On the right-hand track of a small crawler, one part ties together the outer ends of all axles; positions here are rearward and upward, in mm, from the point midway between the two pulley axes. It locates a bearing cup at (152.5, 0) with a 23.96 pilot and four M3 threads on a 52 circle, at 0, 90, 180 and 270°; wheel axles with M3 end threads at (−65, −27), (8, −27) and (81, −27); a 7.95 idler axle at (−152.5, −2); and four spacers with 5.98 spigots, 1.5 long, at (−93, ±27) and (107, ±27). An M4 lock screw swings 60° either way from straight below the idler axle, at 10.5 radius. The belt draws the two ends together with 340 N on this part, a flat cover, with a pocket 2.5 deep for the lock screw's head, lies on its outside, it must stay within 44 of the line between the pulley axes, it gets wet, and the yearly need is 40.

Everything here lies in one plane, so a flat plate does the job: 3 mm 6061-T6, laser-cut, with the 24 mm pilot bore, the 8 mm axle hole, the four 6 mm spigot holes and the countersinks milled afterwards. A laser holds only about 0.1 mm, and the spigots have 0.02 mm of play.

Its outline is a band 76 mm high. Four windows and four round holes lighten it. The tallest window, 62 mm high, leaves two strips with 14 × 3 = 42 mm² between them, where 340 N gives 8 MPa. The idler axle bears on 8 × 3 mm, at 14 MPa.

Screws into the cup and the wheel axles are countersunk from outside, so the cover lies flat. The spacers' spigots enter 6 mm holes and line the plate up before any screw is tight. A curved slot, 4.5 mm wide, follows the lock screw's swing and lets it clamp anywhere along it. Four more 4.5 mm holes hold the thin plate down on the mill.

The model, in build123d:

```python
"""Right outer plate, mirrored from the left one.

The origin is midway between the pulley axes, on the plate's inner face. In the result x runs rearward, y down and z outward; before the mirroring y runs up.
"""

import math
from typing import NamedTuple
from build123d import *

Z = Vector(0, 0, 1)
ORIGIN = ((0, 0),)
CLEAR = {2: 2.4, 2.5: 2.9, 3: 3.4, 4: 4.5, 5: 5.5, 6: 6.6}
SINK = 2.24  # ISO 10642 head, in diameters


class Holes(NamedTuple):
    """Like holes: their mouths, the way in, and what a drill, tap or countersink leaves."""

    at: list
    along: Vector
    d: float
    depth: float
    thread: float = 0
    pitch: float = 0
    sink: float = 0
    through: bool = True


def plain(at, along, d, depth, through=True):
    return Holes(at, along, d, depth, through=through)


def sunk(at, along, m, depth):
    return Holes(at, along, CLEAR[m], depth, sink=SINK * m)


def level(points, z):
    return [(x, y, z) for x, y in points]


def circle_of(d, count, start=0):
    return [polar(d / 2, start + k * 360 / count) for k in range(count)]


def polar(r, angle):
    return (r * math.cos(math.radians(angle)), r * math.sin(math.radians(angle)))


def rod(d, z0, z1, at=ORIGIN, on=Plane.XY, mode=Mode.ADD):
    with Locations(on.offset(z0)), Locations(*at):
        Cylinder(d / 2, z1 - z0, align=(Align.CENTER, Align.CENTER, Align.MIN), mode=mode)


def bore(d, z0, z1, at=ORIGIN, on=Plane.XY):
    rod(d, z0, z1, at, on, Mode.SUBTRACT)


def slab(sketch, z0, z1, on=Plane.XY, mode=Mode.ADD):
    extrude(on.offset(z0) * sketch, z1 - z0, dir=on.z_dir, mode=mode)


def drill(*patterns):
    for h in patterns:
        with Locations(*[Plane(p, z_dir=h.along) for p in h.at]):
            deep = dict(align=(Align.CENTER, Align.CENTER, Align.MIN), mode=Mode.SUBTRACT)
            Cylinder(h.d / 2, h.thread or h.depth, **deep)
            if 0 < h.thread < h.depth:
                Cylinder((h.d - h.pitch) / 2, h.depth, **deep)
            if h.sink:
                Cone(h.sink / 2, h.d / 2, (h.sink - h.d) / 2, **deep)


def shape(*outline):
    """A polygon whose corners are (x, y) or (x, y, radius)."""
    with BuildSketch(mode=Mode.PRIVATE) as s:
        Polygon(*[p[:2] for p in outline], align=None)
        for x, y, r in (p for p in outline if len(p) == 3):
            fillet(s.vertices().sort_by_distance((x, y, 0))[0], r)
    return s.sketch


def panel(x0, x1, y0, y1, r):
    return shape((x0, y0, r), (x1, y0, r), (x1, y1, r), (x0, y1, r))


def wrap(circles, out=0):
    """The outline of a band round (x, y, radius) circles, counter-clockwise."""
    turns = leaving(circles)
    with BuildSketch(mode=Mode.PRIVATE) as s:
        with BuildLine():
            for k, (x, y, r) in enumerate(circles):
                arc = CenterArc((x, y), r + out, turns[k - 1], (turns[k] - turns[k - 1]) % 360)
                x, y, r = circles[(k + 1) % len(circles)]
                Line(arc @ 1, Vector(x, y) + Vector(polar(r + out, turns[k])))
        make_face()
    return s.sketch


def leaving(circles):
    """The angle at which such a band leaves each circle."""
    pairs = zip(circles, circles[1:] + circles[:1])
    return [math.degrees(math.atan2(b[1] - a[1], b[0] - a[0]) - math.acos((a[2] - b[2]) / math.dist(a[:2], b[:2]))) for a, b in pairs]


AXLE_Y = 152.5
OUTER_T = 3
COVER_R = 38
SPACERS = [(x, y) for x in (-93, 107) for y in (-27, 27)]
SPACER_SPIGOT = (6, 1.5)  # diameter and length: the spacers line the two plates up
WHEELS = [(x, -27) for x in (-65, 8, 81)]
ECCENTRIC, LOCK_R, LOCK_SWING = 2, 10.5, 60  # the idler swings 1.7 each way on an eccentric, which a screw in a slot locks
IDLER_PIVOT = (-AXLE_Y, -ECCENTRIC)
DRIVE = (AXLE_Y, 0)
IDLER_AXLE_D = 8
CUP_BOLTS = circle_of(52, 4)
CUP_PILOT = 24


def about_drive(points):
    return [(x + AXLE_Y, y) for x, y in points]


OUTER_HOLES = [sunk(level(WHEELS + about_drive(CUP_BOLTS), OUTER_T), -Z, 3, OUTER_T), plain(level([IDLER_PIVOT], OUTER_T), -Z, IDLER_AXLE_D, OUTER_T)]
OUTER_SEATS = plain(level(SPACERS, OUTER_T), -Z, SPACER_SPIGOT[0], OUTER_T)
TOOLING_HOLES = [(x, y) for x in (-93, 113) for y in (-12, 12)]  # they hold the outer plate down on the mill


def lock_slot(width):
    with BuildSketch() as s:
        SlotArc(CenterArc(IDLER_PIVOT, LOCK_R, -90 - LOCK_SWING, 2 * LOCK_SWING, mode=Mode.PRIVATE), width)
    return s.sketch


def outer_plate_outline():
    with BuildSketch() as s:
        add(wrap([(*DRIVE, COVER_R), (-AXLE_Y - 2, 0, COVER_R)]))
        for x0, x1, y0, y1 in ((-184, -168, -15, 15), (-137, -101, -31, 31), (-85, 4, -19, 31), (12, 99, -19, 31)):
            add(panel(x0, x1, y0, y1, 7), mode=Mode.SUBTRACT)
        with Locations(*about_drive(circle_of(50, 4, 45))):
            Circle(7, mode=Mode.SUBTRACT)
        with Locations(*TOOLING_HOLES):
            Circle(CLEAR[4] / 2, mode=Mode.SUBTRACT)
        add(lock_slot(CLEAR[4]), mode=Mode.SUBTRACT)
    return s.sketch


def make_left_outer_plate():
    with BuildPart() as p:
        slab(outer_plate_outline(), 0, OUTER_T)
        bore(CUP_PILOT, 0, OUTER_T, [DRIVE])
        drill(*OUTER_HOLES, OUTER_SEATS)
    return p.part


part = make_left_outer_plate()

with BuildPart() as p:
    add(mirror(part, Plane.XZ, mode=Mode.PRIVATE))

result = p.part
```
